- Caps the mast of a hand pump, ends both strokes of its sliding handle and guides it.
- Datum: the mast's end face, Ø16 with a Ø9.3 bore. Its M16 × 1.5 thread runs 9.5 mm down.
- A 7 × 3 O-ring lies on a Ø12.8 pad, 2.2 mm up. It must be squeezed to 2.3 mm and pushes back with about 145 N.
- A Ø4.5 piston passes through the centre.
- Down stop: the handle's Ø15 foot lands 6.5 mm up. Its body widens to Ø22.4 from 11.5 mm up, and a wider part comes down to 14.5 mm; calibration shifts that part by up to 0.75 mm either way, so to 13.75 mm at the lowest.
- Up stop: a block at radius 10.4 to 13.8 mm arrives 7.5 mm below.
- The handle has six guide faces, 13.9 mm from the axis. The ring is fitted after the handle, through its Ø27.9 neck.
- Knock: 20 N sideways, 85 mm up; the handle's lower guide is then 26 mm below.
- 121 °C autoclave; 20,000 a year.

All the stops and the O-ring's squeeze are measured from the mast's end, so one piece that seats there can set them together. It is moulded in PP-GF30, and a threaded core forms the inside.

A Ø13.8 chamber above the thread holds the O-ring. It is 4.5 mm deep, which leaves the ring 2.3 mm when the piece seats. The 2 mm roof over it is the down stop, and has a Ø5.6 hole for the piston. The lower face, 7.5 mm below the datum, is the up stop.

Round this hub stands a skirt, at most Ø27.5. It passes the neck and runs 0.15 mm from the guide faces. It rises past the roof to 13.5 mm, 1 mm short of the handle's wider part, and still 0.25 mm short when calibration has set that part lowest. The height spreads the guides: a knock loads the skirt's edge with 20·(85 + 26)/(13 + 26) = 57 N, and a shorter skirt would take more.

Four ribs tie hub and skirt together. A tube key reaches them through the neck.

The part in CadQuery (millimetres):

```python
"""Stop ring. Tightened on the mast's end, it squeezes the O-ring and ends both strokes; its skirt guides the handle.

The solid's z = 0 is its lower face, 7.5 mm below the mast's end.
The constants' heights count from the pump's own zero, with the mast's end (JACKET_TOP) at 159.5.
"""

from math import radians, tan
import cadquery as cq

WALL = 2
DRAFT_ANGLE = 0.7
DRAFT = tan(radians(DRAFT_ANGLE))
CYLINDER_Z = 51
CYLINDER_L = 107
CYLINDER_TOP = CYLINDER_Z + CYLINDER_L
JACKET_D = 16
JACKET_TOP = CYLINDER_TOP + 1.5
PAD_H = 3.7
PAD_BORE = 5.2
CUSHION_H = 2.3
CUSHION_ROOM = 13.8
CUSHION_Z = CYLINDER_TOP + PAD_H
STOP_D, STOP_Z, STOP_TOP, SKIRT_TOP, STOP_RIBS = 27.5, 152, CUSHION_Z + CUSHION_H + WALL, 173, 4

r, room, end, top, skirt = STOP_D / 2, CUSHION_ROOM / 2, JACKET_TOP - STOP_Z, STOP_TOP - STOP_Z, SKIRT_TOP - STOP_Z

ring = (
    cq.Workplane("XZ")
    .polyline([
        (JACKET_D / 2, 0), (r - skirt * DRAFT, 0), (r, skirt - 0.5), (r - 0.3, skirt), (r - 1.6, skirt), (r - 1.9, 3), (10.2, 3), (10.1, end + 1),
        (8.7, end + 2.5), (8.6, top), (4.8, top), (PAD_BORE / 2 + 0.2, top - WALL + 0.4), (PAD_BORE / 2 + 0.2, top - WALL), (room, top - WALL),
        (room + 0.05, end), (JACKET_D / 2, end),
    ])
    .close()
    .revolve(360, (0, 0, 0), (0, 1, 0))
)

# a tube key reaches them through the handle's neck
ribs = (
    cq.Workplane("XY", origin=(0, 0, 2.5))
    .polarArray(10.4, 0, 360, STOP_RIBS)
    .rect(4.2, 1.6)
    .extrude(top - 1 - 2.5, taper=DRAFT_ANGLE)
)

result = ring.union(ribs)
```
